An air cylinder presses a brake pad on a disc, along a radius. This part ties the cylinder to a bracket. Measure outward from the shaft axis and sideways from the cylinder's axis.

- Cylinder: 25 mm square, 27 mm long, rear face 139.5 mm out, rod pointing inward. Four M3 screws on a 15.5 mm square come through it and reach 5 mm past its rear face. The air ports, on the side away from the bracket, stay free.
- Bracket: a flat 12 mm wide, parallel to the cylinder's axis and 19 mm to one side of it. Two M5 threads at 123.5 and 141 mm out, 20.5 mm toward the bracket.
- The pad's gap must adjust by at least 0.8 mm each way.
- At 6 bar: 68 N outward, 24 N sideways at the disc.
- 400 a year, coolant mist.

The part is an angle: a plate over the cylinder's rear face and a leg along the bracket's flat. Between the cylinder's side and the flat there are 19 - 12.5 = 6.5 mm, and the leg fills exactly that. It runs on 14 mm past the cylinder, to where the M5 screws can be reached from the side.

The top plate is 8 mm thick and takes the M3 screws in its own thread, so nothing stands on top. Two slots, 7.5 by 5.5 mm along the cylinder's axis, give 1 mm of adjustment each way. Thrust acts along them, but two M5 screws grip with far more friction than 68 N.

At 400 a year, milling from an S235 block needs no tooling and keeps the two faces square, which a bent plate wouldn't do as well. A 3 mm radius where the leg leaves the plate suits the cutter. It is tumbled and blackened.

The part in OpenSCAD (millimetres):

```openscad
// Cylinder mount. z = 0 is its top; the z axis is the cylinder's.

$fn = 96;

CLEAR = 5.5;  // an M5 screw's clearance hole
PLATE = 12;
FACE_Y = 15;
PULLEY_AT = -57.5;
PULLEY_BODY_L = 25;
DISC_T = 6;
DISC_AT = PULLEY_AT + PULLEY_BODY_L;
BRAKE_Y = FACE_Y + DISC_AT + DISC_T / 2;
MOUNT_T = 8;
MOUNT_LEG = 6.5;
MOUNT_H = 30;
MOUNT_TAIL = 14;
MOUNT_CORNER = 2;
MOUNT_R = 3;
MOUNT_SCREWS = [6.5, 24];  // the screws' distances below the mount's top
MOUNT_SCREW_Y = PLATE / 2;
MOUNT_SLOT = 7.5;
MOUNT_HOLE_D = 3;
MOUNT_SINK_D = 4;
CYL_W = 25;
CYL_HOLES = 15.5;
FLANK = -CYL_W / 2 - MOUNT_LEG;  // the bracket's flat, from the cylinder's axis

half = CYL_W / 2;
eps = 0.01;

module plate_profile() {
    polygon([
        [FLANK, -half],
        [half - MOUNT_CORNER, -half],
        [half, -half + MOUNT_CORNER],
        [half, half - MOUNT_CORNER],
        [half - MOUNT_CORNER, half],
        [FLANK, half]
    ]);
    // the fillet between the plate and the leg's tail
    difference() {
        translate([-half - eps, half - eps])
            square(MOUNT_R + eps);
        translate([-half + MOUNT_R, half + MOUNT_R])
            circle(r = MOUNT_R);
    }
}

module countersunk_hole() {
    translate([0, 0, -MOUNT_T - eps])
        cylinder(h = MOUNT_T + 2 * eps, d = MOUNT_HOLE_D);
    translate([0, 0, -MOUNT_SINK_D / 2])
        cylinder(h = MOUNT_SINK_D / 2 + eps, r1 = 0, r2 = MOUNT_SINK_D / 2 + eps);
}

module slot(length, width) {
    hull()
        for (side = [-1, 1])
            translate([0, side * (length - width) / 2])
                circle(d = width);
}

difference() {
    union() {
        translate([0, 0, -MOUNT_T])
            linear_extrude(MOUNT_T)
                plate_profile();
        translate([FLANK, -half, -MOUNT_H])
            cube([MOUNT_LEG, CYL_W + MOUNT_TAIL, MOUNT_H]);
    }

    for (x = [-1, 1], y = [-1, 1])
        translate([x * CYL_HOLES / 2, y * CYL_HOLES / 2, 0])
            countersunk_hole();

    // the slots set the pad's gap
    for (below = MOUNT_SCREWS)
        translate([FLANK - eps, MOUNT_SCREW_Y - BRAKE_Y, -below])
            rotate([90, 0, 90])
                linear_extrude(MOUNT_LEG + 2 * eps)
                    slot(MOUNT_SLOT, CLEAR);
}
```
